The battery hatch of our drone has no hinge. A spring bolt holds its rear end, and your part holds its front end down.

The datum is the inner edge of a fixed ledge that runs under the hatch's front edge. The ledge is 7 mm wide and lies forward of the datum. Its underside is 4.4 mm below the hatch's outer surface. The skin rises aft at 10° here, and the ledge's edge is cut straight down, not square to the skin: measured along the skin, its lower corner lies 0.8 mm forward of the point of the skin right above it. A soft foam seal runs all round under the hatch, 3 mm wide, 3 mm thick and 0.95 m long; it is squeezed to 2 mm on the ledge and pushes the hatch up. The hatch skin is 1.2 mm thick and gently arched, and your part is carried on its inside, aft of the ledge.

To open it, the user lifts the rear until the hatch has tilted 8.5° about your part's front edge, then draws it about 5.5 mm aft and lifts it away. Nothing may jam in that movement.

Suction in fast flight loads the front end with about 15 N upward. Crews open it many times a day, in dust. Quantity: 300 a year, one each.

This is a hook on a bonded patch. The patch is 30 × 20 mm and 2.6 mm thick, follows the hatch's arch, and starts 4 mm behind the ledge's edge.

The hook is 12 mm wide and reaches 4.2 mm under the ledge: 5 mm, less the 0.8 mm by which the ledge's lower corner stands back. The hook's top edge sits 0.25 mm below the ledge's underside in the middle, and about half of that at its two ends, where the ledge arches down. That is enough to slide in, since the seal lets the hatch be pressed down a little. The seal then lifts the hatch through this gap until the hook bears on the ledge, so the hatch does not rattle up and down. From that edge the top falls 1.2 mm over 7 mm, which is 9.7°. The hatch can therefore tilt its 8.5° before the hook's back touches the ledge. Drawing it 5.5 mm aft then frees the 4.2 mm of overlap.

At its root the hook is 3.3 mm deep. Besides the 15 N of suction it bears the seal's push. Soft foam squeezed by a third presses with up to about 0.01 N/mm²; on 3 × 950 mm that is 28.5 N, of which the front end takes half, 14 N. With 29 N at 7 mm, the stress is 203 N mm / 21.8 mm³ = 9 MPa, low for PA12. A sloping web behind carries the load on into the patch.

Sintering forms the hook and the curved bonding face in one piece, and nylon tolerates the daily rubbing.

CAD program (FreeCAD, mm):

```python
"""Hatch tongue. Hooks under the fixed ledge at the hatch's front edge.

Drawn in its place in the fuselage: y runs aft from the nose, z up from the plane in which the two shells meet.
The brief's datum, the ledge's inner edge, is at y = 123.
"""

import math
import FreeCAD as App
import Part
from FreeCAD import Vector

BOND = 0.1  # glue line
HULL_LENGTH = 1166
HULL_WALL = 1.2
HULL_ROWS = (  # y, half width, top, bottom, fullness above, fullness below
    (0, 4, 3, 4, 2, 2),
    (1, 11, 8, 11, 2, 2),
    (4, 21, 15, 21, 2, 2.1),
    (13, 37, 25, 36, 2, 2.2),
    (30, 55, 38, 49, 2, 2.4),
    (60, 72, 50, 58, 2.1, 2.8),
    (115, 85, 62, 66, 2.1, 3.3),
    (200, 93, 75, 76, 2.1, 3.8),
    (300, 97, 86, 82, 2.1, 4),
    (380, 100, 99, 86, 2.1, 4),
    (450, 102, 113, 89, 2.1, 4),
    (520, 104, 114, 92, 2.1, 4),
    (640, 99, 99, 95, 2.1, 4),
    (730, 83, 82, 88, 2.1, 3.8),
    (820, 61, 66, 72, 2.1, 3.4),
    (920, 42, 54, 53, 2.1, 3),
    (1020, 36, 45, 43, 2.1, 2.5),
    (1100, 35, 39, 37, 2, 2.2),
    (HULL_LENGTH + 10, 34, 33, 33, 2, 2),
)
LEAN = 2  # draft of the shells at their parting

OPENING_FRONT = 116
LEDGE = 7
SEAL = 2
LINER, CORE, UNDER_LEDGE = HULL_WALL + BOND, 3.9, 2 * HULL_WALL + SEAL  # depths of a doubler's two faces, and of a ledge's underside
TONGUE_TIP = -4
TONGUE_TOP = -UNDER_LEDGE - 0.25


def between(rows, at):
    """The row at a station, straight between its neighbours."""
    k = next(k for k, row in enumerate(rows) if row[0] > at)
    share = (at - rows[k - 1][0]) / (rows[k][0] - rows[k - 1][0])
    return tuple(a + (b - a) * share for a, b in zip(rows[k - 1], rows[k]))


def faired(rows, parts):
    """Rows on curves that pass through the given ones without overshoot; each step is cut into parts."""
    steps = [math.hypot(b[0] - a[0], max(abs(v - u) for u, v in zip(a[1:4], b[1:4]))) for a, b in zip(rows, rows[1:])]
    rates = [[(v - u) / h for u, v in zip(a, b)] for a, b, h in zip(rows, rows[1:], steps)]
    slopes = [rates[0], *([2 * p * q / (p + q) if p * q > 0 else 0 for p, q in zip(a, b)] for a, b in zip(rates, rates[1:])), rates[-1]]
    out = []
    for k, h in enumerate(steps):
        for t in (i / parts for i in range(parts)):
            ends = zip(rows[k], rows[k + 1], slopes[k], slopes[k + 1])
            out.append(tuple((1 + 2 * t) * (1 - t) ** 2 * a + t * (1 - t) ** 2 * h * p + t * t * (3 - 2 * t) * b + t * t * (t - 1) * h * q for a, b, p, q in ends))
    return (*out, rows[-1])


def sunk(rows, depth, parts=24):
    """The faired rows of the surface that lies depth under the outer one."""
    fine, out = faired(rows, 24), []
    for k in range(0, len(fine), 24 // parts):
        row, a, b = fine[k], fine[max(k - 1, 0)], fine[min(k + 1, len(fine) - 1)]
        slopes = [(b[i] - a[i]) / (b[0] - a[0]) for i in (1, 2, 3)]
        shift = depth * math.sin(math.atan(sum(slopes) / 3)) if k < len(fine) - 1 else -depth
        out.append((row[0] + shift, *(size + s * shift - depth * math.hypot(1, s) for size, s in zip(row[1:4], slopes)), *row[4:]))
    return tuple(out)


def arch_point(row, turn):
    """x and z on the upper half of a section, at a turn from 0 to pi."""
    half, high, power = row[1], row[2], row[4]
    rise = abs(math.sin(turn)) ** (2 / power) if 1e-9 < turn < math.pi - 1e-9 else 0
    across = math.copysign(abs(math.cos(turn)) ** (2 / power), math.cos(turn))
    return (half - math.tan(math.radians(LEAN)) * high * rise) * across, high * rise


def arch(row, spans=16):
    """That half of a section as one curve, from +x to -x."""
    fine = [Vector(x, row[0], z) for x, z in (arch_point(row, math.pi * (1 - math.cos(k * math.pi / 400)) / 2) for k in range(401))]
    run = [0]
    for a, b in zip(fine, fine[1:]):
        run.append(run[-1] + (b - a).Length)
    points = [fine[0]]
    for k in range(1, spans):
        s = run[-1] * k / spans
        i = sum(r <= s for r in run) - 1
        points.append(fine[i] + (fine[i + 1] - fine[i]) * ((s - run[i]) / (run[i + 1] - run[i])))
    points.append(fine[-1])
    ways = [Vector(-math.tan(math.radians(LEAN)), 0, way) for way in (1, -1)]
    curve = Part.BSplineCurve()
    curve.interpolate(Points=points, Parameters=[float(k) for k in range(spans + 1)], InitialTangent=ways[0], FinalTangent=ways[1])
    return curve.toShape()


def half_body(rows, depth=0):
    """The upper half of a fuselage, depth under its outer surface."""
    wires = []
    for row in sunk(rows, depth, 4):
        feet = [Vector(way * row[1], row[0], 0) for way in (-1, 1)]
        wires.append(Part.Wire([arch(row), Part.LineSegment(*feet).toShape()]))
    return Part.makeLoft(wires, True, False, False, 8)


def skin_height(rows, y):
    """z of the upper surface on the centre line."""
    return between(faired(rows, 24), y)[2]


def on_hull(y, reach=12):
    """A place on the fuselage's top centre line, with z pointing out of the skin and x across."""
    fore, aft = (skin_height(HULL_ROWS, y + way * reach) for way in (-1, 1))
    slope = round(math.degrees(math.atan2(aft - fore, 2 * reach)))
    return App.Placement(Vector(0, y, round(skin_height(HULL_ROWS, y), 1)), App.Rotation(Vector(1, 0, 0), slope))


TONGUE = on_hull(OPENING_FRONT + LEDGE)


def doubler(width, front, back):
    """A patch that is bonded to the inside of a shell."""
    block = Part.makeBox(width, back - front, 100, Vector(-width / 2, front, 20))
    return block.common(half_body(HULL_ROWS, LINER)).cut(half_body(HULL_ROWS, CORE))


patch = doubler(30, TONGUE.Base.y + 4, TONGUE.Base.y + 24)

top = TONGUE_TOP
profile = [(TONGUE_TIP - 1, top - 1), (TONGUE_TIP, top), (3, top - 1.2), (3, -2.5), (20, -2.5), (9, top - 4.5), (3, top - 4.5), (TONGUE_TIP - 1, top - 2.5)]
outline = Part.makePolygon([Vector(-6, y, z) for y, z in profile + profile[:1]])
hook = Part.Face(outline).extrude(Vector(12, 0, 0)).transformed(TONGUE.toMatrix())

result = patch.fuse(hook).removeSplitter()
Part.show(result)
```
